Please design the piece that passes torque from a mower's steel drive shaft to its plastic wheel. Peak torque is 10 N·m, reversing, and it must not work loose. Mud and water reach it. 120,000 a year.

Measure from the shaft's shoulder, outward along the axle. The shaft's end is Ø12 with two flats 10 mm apart, and is 17.5 mm long. The shoulder behind it has a face 14.2 mm across. An M6 bolt in the shaft's end pulls a 25 mm washer inward. The wheel is PP. Its web has an inner face at 3 mm and an outer face at 18 mm, and you may choose the shape of the pocket between them. The wheel must come off the shaft with the hub in it when an owner takes out the bolt.

PP can't sit on the shaft directly. At 10 N·m the flats press with about 78 MPa at their edges, far above what PP bears. A metal hub takes that pressure and spreads it.

Outside it is a hexagon 20.09 mm across flats and 15 mm long. There the peak pressure on the plastic falls to about 10 MPa. The extra 0.09 mm makes a press fit in a 20 mm pocket, so the hub stays in the wheel and reversing doesn't rattle it. A flange, 30 mm across and 3 mm thick, bears on the wheel's inner face.

The hub is 18 mm long and the shaft's end 17.5 mm. The washer therefore clamps the hub against the shoulder and never bottoms on the shaft. The bore has 0.1 mm of play, so the wheel slips off by hand.

Every side face runs along the axle, so the part can be pressed and sintered in stainless steel, with no machining of the hexagon or the flats.

The part in FreeCAD (millimetres):

```python
"""Wheel hub."""

import math
import FreeCAD as App
import Part
from FreeCAD import Vector

HUB_L = 18
HUB_AF = 20
SHAFT_D = 12
SHAFT_AF = 10


def polar(radius, degrees):
    return radius * math.cos(math.radians(degrees)), radius * math.sin(math.radians(degrees))


def prism(corners, z0, z1):
    points = [Vector(x, y, z0) for x, y in corners]
    return Part.Face(Part.makePolygon(points + points[:1])).extrude(Vector(0, 0, z1 - z0))


def hexagon(across_flats):
    return [polar(across_flats / math.sqrt(3), a) for a in range(0, 360, 60)]


def double_d(d, across_flats, z0, z1):
    """A round shaft with two flats."""
    shaft = Part.makeCylinder(d / 2, z1 - z0, Vector(0, 0, z0))
    return shaft.common(Part.makeBox(2 * d, across_flats, z1 - z0, Vector(-d, -across_flats / 2, z0)))


part = Part.makeCylinder(15, 3).fuse(prism(hexagon(HUB_AF + 0.09), 3, HUB_L))
part = part.cut(double_d(SHAFT_D + 0.1, SHAFT_AF + 0.1, 0, HUB_L))

result = part.removeSplitter()
Part.show(result)
```
